Where the mulching head hangs on its arms, two upright 12 mm plates carry the pivot. When the machine turns with the head against a stump, they are pushed sideways and try to lean over together. Please tie them.

The plates' inner faces are 382 mm apart, flat and parallel. The tie's centre line is 50 mm ahead of the pivot's axis and 81 mm below it. Keep everything between 20 and 90 mm ahead of the axis, and between 30 and 150 mm below it.

Sideways force at the pivot: given enough grip, the tracks can turn the machine with 9.7 kN m when their pumps reach relief pressure, and the head's rear corner is 0.85 m from the middle, which makes 11.4 kN. One per machine, 150 a year; mulch and rain collect there.

Leaning plates bend the tie in an upright plane, so its depth matters more than its width. A 30 × 60 mm hollow section stands with the 60 mm side upright; laid flat it would be only a third as stiff.

If the two plates share 11.4 kN acting 81 mm above the tie, each end sees about 460 N m. With a 3 mm wall the modulus is about 7 cm³ and the stress about 65 MPa in S355. That leaves the weld to the plates as the part to watch, and the section's 172 mm outline gives it length.

The tie fills 35 to 65 mm ahead of the axis and 51 to 111 mm below it, inside the room given. It is a stock section, sawn square to 382 mm and welded all round, which also shuts out water. A solid bar of this size would weigh over three times as much.

The model, in CadQuery:

```python
"""Brace. Origin: its middle; z runs across the machine, from plate to plate, and y points up."""

import cadquery as cq

SIDES = (1, -1)  # left, right
ARM_IN = (300, -134)
BRACKET_T = 12
BRACKET_GAP = 14
BRACKET_OUT = [x - s * BRACKET_GAP for s, x in zip(SIDES, ARM_IN)]
BRACE = (30, 60)
BRACE_WALL = 3


def box_tube(width, high, wall, length):
    """A length of hollow section along z, about its middle."""
    bore = (
        cq.Workplane("XY")
        .box(width - 2 * wall, high - 2 * wall, length)
        .edges("|Z")
        .fillet(0.5 * wall)
    )
    return (
        cq.Workplane("XY")
        .box(width, high, length)
        .edges("|Z")
        .fillet(1.5 * wall)
        .cut(bore)
    )


BRACE_L = BRACKET_OUT[0] - BRACKET_OUT[1] - 2 * BRACKET_T


def make_brace():
    return box_tube(*BRACE, BRACE_WALL, BRACE_L)


result = make_brace()
```
